The left sliding jaw of a parallel gripper carries a finger and helps cover the drive. Datum: slot floor at the gripper's centre, jaws closed; distances run outward to the left.

- T-slot: 22 wide, 12 high, throat 14, ending at 45. Travel is 11.3 outward.
- Crank: a 7.88 mm nose centred at 16.35, rising 5.6 above the floor.
- Finger: bears on a face at 31.5 and a shoulder at height 56.5. Its M5 screws are at heights 29.5 and 49.5; its tang is 13.5 wide.
- Right jaw: its cover starts at height 14.75 and reaches 7.5 left of centre. A slit in it, at heights 12.25 to 14.75, is open to 17.5 right of centre. The covers must overlap throughout the travel.
- Grease enters through the slot's side at 26, height 7.

Finger load: 160 N outward at height 101, up to 837 N if it touches first. Chips and coolant above. 300 yearly.

Tipping governs here: 160 N acts about 97 mm above the crank's nose. A 42 mm foot, from 1 to 43 mm, uses nearly all the slot on its side. Each end then carries 160 × 97 / 41 = about 380 N, or 1,980 N at 837 N.

The jaw is milled from 16MnCr5, case-hardened and ground, with 0.04 mm play in the slot. A notch 8 mm wide and 6 mm deep runs straight across the sole, open for the wheel.

The post is 12 × 13.5 mm. At the lower screw hole, its weakest section, bending gives about 60 N/mm², or 317 N/mm² at 837 N. Its M5 holes run through in both directions.

A 2 mm tongue at height 12.5 slides under the right jaw's cover. It reaches 16.5 mm past centre, so 1.4 mm of overlap remains with the jaws open. Grooves 1 mm deep in the foot's sides, joined by a 2 mm hole, lead grease to the loaded ends.

The part in CadQuery (millimetres):

```python
"""Left jaw: x runs outward from the post's outer face, 31.5 from the gripper's centre; z runs up from the slot's floor."""

import math
import cadquery as cq

FIT = 0.04  # play of running and locating fits, taken off the inner piece
EDGE = 0.6  # chamfer of outer edges
GUIDE_W = 22
GUIDE_H = 12
PIVOT_X = 22
STROKE, INNER_ARM, UPPER_ARM = 8, 17, 24
UPPER_NOSE = 8
TRAVEL = STROKE * UPPER_ARM / INNER_ARM
POST_X, POST_W, POST_D, JAW_H = 31.5, 12, 13.5, 56.5
POST_HOLES, POST_MOUTH = (29.5, 49.5), 5.8  # M5, crossing
FOOT_L, FOOT_OUT, NOTCH_DEPTH = 42, 11.5, 6
FOOT_IN, NOTCH_X = FOOT_OUT - FOOT_L, PIVOT_X - TRAVEL / 2 - POST_X
TONGUE_T = 2
TONGUE_GAP = 0.25
LOWER_TONGUE_X = -48
LOWER_TONGUE_Z = GUIDE_H + 2 * TONGUE_GAP
GREASE_W, GREASE_DEPTH, GREASE_HOLE, GREASE_Z, GREASE_IN = 2.5, 1, 2, 9, FOOT_IN + 5
GREASE_PATH = [(GREASE_IN, GUIDE_H), (GREASE_IN, GREASE_Z), (0, GREASE_Z), (0, 0)]
tongue_x = LOWER_TONGUE_X
tongue_z = LOWER_TONGUE_Z

side = (GUIDE_W - FIT) / 2

# foot, chamfered all round: it leads into the T-slot and clears the corners that the wheel leaves there
blank = cq.Workplane("XY", origin=(FOOT_IN + FOOT_L / 2, 0, GUIDE_H / 2)).box(FOOT_L, 2 * side, GUIDE_H - FIT)
jaw = (
    blank.edges("|X").chamfer(EDGE)
    .intersect(blank.edges("|Y").chamfer(EDGE))
    .intersect(blank.edges("|Z").chamfer(EDGE))
)

# post
post = (
    cq.Workplane("XY", origin=(-POST_W / 2, 0, GUIDE_H - FIT / 2))
    .rect(POST_W, POST_D)
    .extrude(JAW_H - GUIDE_H + FIT / 2)
    .edges("|Z").chamfer(EDGE)
    .faces(">Z").edges().chamfer(EDGE / 2)
)

# tongue, on a rib from the post to the foot's end
tongue = (
    cq.Workplane("XZ")
    .polyline([(-POST_W / 2, GUIDE_H / 2), (-POST_W / 2, tongue_z + TONGUE_T), (tongue_x, tongue_z + TONGUE_T),
               (tongue_x, tongue_z), (FOOT_IN, tongue_z), (FOOT_IN, GUIDE_H / 2)])
    .close()
    .extrude(POST_D / 2, both=True)
)
jaw = jaw.union(post).union(tongue)

# notch for the crank, with a lead-in
notch_plane = cq.Workplane("XZ", origin=(NOTCH_X, 0, FIT / 2))
notch = (
    notch_plane.center(0, (NOTCH_DEPTH - FIT / 2) / 2)
    .rect(UPPER_NOSE, NOTCH_DEPTH - FIT / 2)
    .extrude(GUIDE_W, both=True)
)
lead_in = (
    cq.Workplane("XZ", origin=(NOTCH_X, 0, FIT / 2))
    .polygon(4, UPPER_NOSE + 2 * EDGE)
    .extrude(GUIDE_W, both=True)
)
jaw = jaw.cut(notch).cut(lead_in)

# grease grooves, and the hole that joins them
for y in (-side, side):
    for a, b in zip(GREASE_PATH, GREASE_PATH[1:]):
        groove = (
            cq.Workplane("XZ", origin=(0, y, 0))
            .moveTo((a[0] + b[0]) / 2, (a[1] + b[1]) / 2)
            .slot2D(math.dist(a, b) + GREASE_W, GREASE_W, 90 if a[0] == b[0] else 0)
            .extrude(GREASE_DEPTH, both=True)
        )
        jaw = jaw.cut(groove)
jaw = jaw.cut(
    cq.Workplane("XZ").moveTo(-POST_W / 2, GREASE_Z).circle(GREASE_HOLE / 2).extrude(GUIDE_W, both=True)
)

for plane, points in (
    (cq.Workplane("XZ", origin=(0, -POST_D / 2, 0)), [(-POST_W / 2, z) for z in POST_HOLES]),
    (cq.Workplane("ZX", origin=(0, POST_D / 2, 0)), [(z, -POST_W / 2) for z in POST_HOLES]),
    (cq.Workplane("YZ"), [(0, z) for z in POST_HOLES]),
):
    jaw = jaw.copyWorkplane(plane).pushPoints(points).cskHole(5, POST_MOUTH, 90, depth=POST_D)

result = jaw
```
